When a linear actuator's table is taken off for service, nothing stops its ball screw from being wound right out of the nut, and the balls would be lost. A part on the screw's rear end must prevent that.
- The screw is Ø8, with an M4 thread in its end face. The M4 x 8 screw that goes there has a low head of Ø7.8.
- The ball nut's bore is Ø8.1.
- In normal use the part slides inside a turning shaft with a Ø10.2 bore and must touch nothing.
- Only hand force acts on it.
- It is in view at the back of the motor, in a clean, dry room.
- Yearly need: 2,000.

The screw's own head, at Ø7.8, would slip through the Ø8.1 nut, so it needs a washer under it. The outside is Ø9.6: that overlaps the nut's bore by 0.75 mm all round and still clears the turning shaft by 0.3.

A standard M4 washer is Ø9 and would overlap less, so this one is turned from free-cutting bar. The hole is Ø4.1, close on the M4 thread, because any play there would eat into the 0.3 mm. At 2 mm thick it is far stiffer than hand force needs and leaves 6 mm of the M4 x 8 in the screw. The rear edge is chamfered by 0.3 mm, and nickel plating keeps the visible steel from rusting.

The hole's own rear edge has a 0.3 mm chamfer too, to Ø4.7. The fillet under an M4 head can be Ø4.7 across, so it would ride on a sharp Ø4.1 edge and keep the head from seating flat.

The part in CadQuery (millimetres):

```python
"""End washer."""

import cadquery as cq

lead_in = 0.3
washer_d, washer_thickness, washer_hole_d = 9.6, 2, 4.1  # keeps the screw in its nut while the table is off; in use it touches nothing

# The chamfer in the hole clears the fillet under the screw's head
washer = (
    cq.Workplane("XY")
    .circle(washer_d / 2)
    .circle(washer_hole_d / 2)
    .extrude(washer_thickness)
    .faces(">Z")
    .edges()
    .chamfer(lead_in)
)

result = washer
```
